In the hold-down clamp of a panel saw, a hand-turned cam pushes a plunger down through the clamp's arm, and a pad on the plunger presses on the board. Levels are measured from the arm's underside.

- Guide: a 12 mm bore from 0 to 12 mm. Above it is a pocket 18 mm in diameter, then a slot 18 mm wide.
- Cam: its lowest point is at 43 mm when clamped and at 53 mm when open. It slides on the plunger's end.
- Return spring: 16 mm outside, 12.4 mm inside, round the plunger. It stands on the pocket's floor at 12 mm and should be 25 mm long when clamped.
- Pad: aluminium, 12 mm thick, with an M8 thread right through. Nothing may stand out of its face.
- The arm can be lowered to 73 mm above the table, and the pad must then reach the table.
- Clamping force 1 kN. Yearly need: 300.

From the cam at 43 mm above the arm's underside to the top of the pad at 73 - 12 = 61 mm below it, the plunger needs 104 mm. With that length the pad just touches the table at the arm's lowest setting.

The stem is 11.9 mm in diameter, for 0.1 mm of play in the guide, and it also passes through the spring. The head is 17.5 mm wide: it covers the spring and still moves freely in the 18 mm pocket and slot. It is 6 mm thick, which puts its underside at 37 mm and leaves the spring its 25 mm.

At the lower end the stem steps down to M8. The shoulder presses on the pad, so the thread carries none of the clamping force: 1,000 N / 61 mm² = 16 MPa on the aluminium. The thread ends 0.5 mm short of the pad's face and can't mark the board.

The plunger is turned from C45, because the cam rubs on its head, and it is chromed.

CAD program (build123d, mm):

```python
"""Clamp plunger. z = 0 is the top of its head, which is 43 above the arm's underside when clamped."""

from functools import cache
from build123d import *

RELIEF = {8: 6, 10: 7.7, 12: 9.4, 20: 16.4}  # thread undercuts, DIN 76


def outline(points, mode=Mode.ADD):
    """Sketch: a polygon through (u, v) or (u, v, corner radius)."""
    with BuildSketch() as sketch:
        Polygon(*[p[:2] for p in points], align=None)
        for u, v, r in (p for p in points if len(p) == 3):
            fillet(sketch.vertices().sort_by_distance((u, v, 0))[0], r)
    add(sketch.sketch, mode=mode)


def revolved(profile, mode=Mode.ADD):
    """Feature: the profile (r, z) turned about z."""
    with BuildSketch(Plane.XZ) as section:
        outline(profile)
    revolve(section.sketch, Axis.Z, mode=mode)


def stepped(start, steps, bore=0, lead=0.5):
    """Feature: a shaft along z from start, in steps of (diameter, end), with a lead-in at both ends."""
    rim, z = [], start
    for d, end in steps:
        rim += [(d / 2, z), (d / 2, end)]
        z = end
    first, last = rim[0][0], rim[-1][0]
    revolved([(bore / 2, start), (first - lead, start), (first, start + lead), *rim[1:-1], (last, z - lead), (last - lead, z), (bore / 2, z)])


@cache
def make_clamp_plunger():
    with BuildPart() as p:
        stepped(-115.5, [(8, -106.5), (RELIEF[8], -104), (11.9, -6), (17.5, 0)], lead=0.8)
    return p.part


result = make_clamp_plunger()
```
